This part is the foot of a camera mast on a patrol robot. It joins the mast's tube to the chassis and lets the head's cables through.

- The mast is an upright tube of aluminium 6061-T6, 120.65 mm outside with a 3 mm wall.
- The chassis offers a flat seat, 230 mm wide, with six holes for M8 screws on a 160 mm circle and a 70 mm hole in the middle.
- Five cables of 2.5 to 5 mm pass in a row 40 mm long, with plugs up to 12 mm across already fitted. A soft plug will close the opening round them.
- Someone pushing on the head brings 213 N m to the foot, from any side.
- The screws are tightened from above, beside the tube.
- 100 a year.

With six screws on an 80 mm radius, 213 N m pulls the worst one with about 213 / (3 × 0.08) = 890 N. That acts 20 mm outside the tube, so the plate sees about 17.5 N m per screw.

Over the 63 mm of tube wall that belongs to each screw, a 9.53 mm plate carries this at about 18 MPa. That is modest even beside a weld. 6061-T6 matches the tube, so the two are welded and powder-coated together.

The disc is 184 mm across, which leaves 7.5 mm of metal outside the 9 mm holes. An M8 head still has 13 mm to the tube for weld and key. The 64 mm centre hole passes the plugged cables and leaves the soft plug a rim to grip. Everything is flat, so laser cutting makes it in one step.

The part in OpenSCAD (millimetres):

```openscad
// Mast flange.

$fn = 96;

THICK = 9.53;
MAST_BOLT_R = 80;
MAST_FLANGE_D = 184;
BUNG_SEAT = 64;
MAST_BOLT_HOLE_D = 9;
MAST_BOLT_COUNT = 6;
eps = 0.01;

module ring_of(radius, count, start = 0) {
    for (k = [0 : count - 1])
        rotate([0, 0, start + 360 * k / count])
            translate([radius, 0, 0])
                children();
}

difference() {
    cylinder(d = MAST_FLANGE_D, h = THICK, $fn = 192);

    translate([0, 0, -eps])
        cylinder(d = BUNG_SEAT, h = THICK + 2 * eps);

    ring_of(MAST_BOLT_R, MAST_BOLT_COUNT)
        translate([0, 0, -eps])
            cylinder(d = MAST_BOLT_HOLE_D, h = THICK + 2 * eps);
}
```
